- Rotating body of a driven wheel with a gearbox inside. Datum: the motor-side end, z = 0.
- Outside: a bonded tread, 240 inside, 270 outside, 176 wide.
- Two ball bearings, 180 outside and 24 wide, at z = 16 to 40 and z = 116 to 140. Their outer rings turn under the load, so they must not creep.
- Shaft seal, 190 outside, at z = 0 to 15.
- Far end: a cover with a 185 spigot and O-ring reaching in to z = 142, and a 218 flange seated at z = 160, held by twelve M8 on 202. It brings in the torque, and its stub runs in a third bearing, in the fork's far cheek.
- Loads: 19.6 kN on the wheel, 14 kN on the nearer bearing, 11 kN on the cover's stub, 707 N m at the peak.
- Gear oil inside; dusty floors outside.
- 300 a year.

This is a thick ring, 240 mm outside and 176 long. Turned from solid bar it would start at 57 kg and end near 24, so at 300 a year a sand casting with one core pays. Ductile iron casts well and stands the shocks of a wheel.

The bore steps down from both ends to 170 mm in the middle. That leaves a 5 mm shoulder for each bearing, and each is pressed in from its own end. The seats are 0.05 mm under 180, so the turning outer rings stay put. The wall over them is 30 mm.

At the far end a 220 mm recess, 16 deep, sinks the cover's flange within the wheel's width. The M8 threads are 15 mm deep. Clamped with about 16 kN each, the twelve screws hold 12 × 16,000 × 0.15 × 0.101 = 2,900 N m by friction, four times the peak torque. The same joint carries the stub's 11 kN. At the worst screw the two add up to 11,000 / 12 + 707 / 0.101 / 12 = 1,500 N, against 16,000 × 0.15 = 2,400 N of friction, so it holds with a reserve of 1.6.

The model, in CadQuery:

```python
"""Hub. Each bearing is pressed in from its own end, against a shoulder."""

import cadquery as cq

wheel_w = 176

pitch_of = {4: 0.7, 5: 0.8, 6: 1, 8: 1.25, 10: 1.5, 12: 1.75}
tap_drill_of = {4: 3.3, 5: 4.2, 6: 5, 8: 6.8, 10: 8.5, 12: 10.2}
drill_beyond = 3  # pitches that a blind hole is drilled past its thread
lead_in = 1
fork_gap = 216
cheek_in = fork_gap / 2
inner_facing = 2
flange_t = 18
flange_x = -cheek_in - inner_facing
land_l = 20
hub_bearing = (130, 180, 24)  # 61926
bearing_a_x, bearing_b_x = flange_x + flange_t + land_l, 28
hub_clip_x = bearing_b_x + hub_bearing[2]
hub_d = 240
hub_seal, hub_bore, hub_mouth_d = (140, 190, 15), 170, 185
cover_d = 218
cover_sink = 16
cover_pcd = 202
cover_screws = 12
cover_thread_depth = 15


def chamfered(corners):
    """A closed run of corners (diameter, z) or (diameter, z, chamfer), as points (radius, z)."""
    points = []
    for k, (d, z, *size) in enumerate(corners):
        here = cq.Vector(d / 2, z)
        beside = [cq.Vector(corner[0] / 2, corner[1]) for corner in (corners[k - 1], corners[(k + 1) % len(corners)])]
        points += [here + (other - here).normalized() * size[0] for other in beside] if size else [here]
    return [(point.x, point.y) for point in points]


def tapped(work, size, depth):
    """A blind thread at the current locations, with its deeper core hole."""
    return work.cboreHole(tap_drill_of[size], size, depth, depth + drill_beyond * pitch_of[size])


hub_seat_d = hub_bearing[1] - 0.05  # N7: the outer rings turn under the load
shoulder_a_z, shoulder_b_z, hub_mouth_z = (wheel_w / 2 + x for x in (bearing_a_x + hub_bearing[2], bearing_b_x, hub_clip_x + lead_in))
hub_outside = [(hub_d, 0), (hub_d, wheel_w)]
hub_inside = [(hub_seal[1], 0, lead_in), (hub_seal[1], hub_seal[2]), (hub_seat_d, hub_seal[2], lead_in), (hub_seat_d, shoulder_a_z),
              (hub_bore, shoulder_a_z), (hub_bore, shoulder_b_z), (hub_seat_d, shoulder_b_z), (hub_seat_d, hub_mouth_z, lead_in),
              (hub_mouth_d, hub_mouth_z), (hub_mouth_d, wheel_w - cover_sink, 1.5), (cover_d + 2, wheel_w - cover_sink),
              (cover_d + 2, wheel_w, lead_in)]

hub = (
    cq.Workplane("XZ")
    .polyline(chamfered(hub_outside + hub_inside[::-1]))
    .close()
    .revolve(360, (0, 0), (0, 1))
)
cover_holes = (
    hub.copyWorkplane(cq.Workplane("XY", origin=(0, 0, wheel_w - cover_sink)))
    .polarArray(cover_pcd / 2, 0, 360, cover_screws)
)

result = tapped(cover_holes, 8, cover_thread_depth)
```
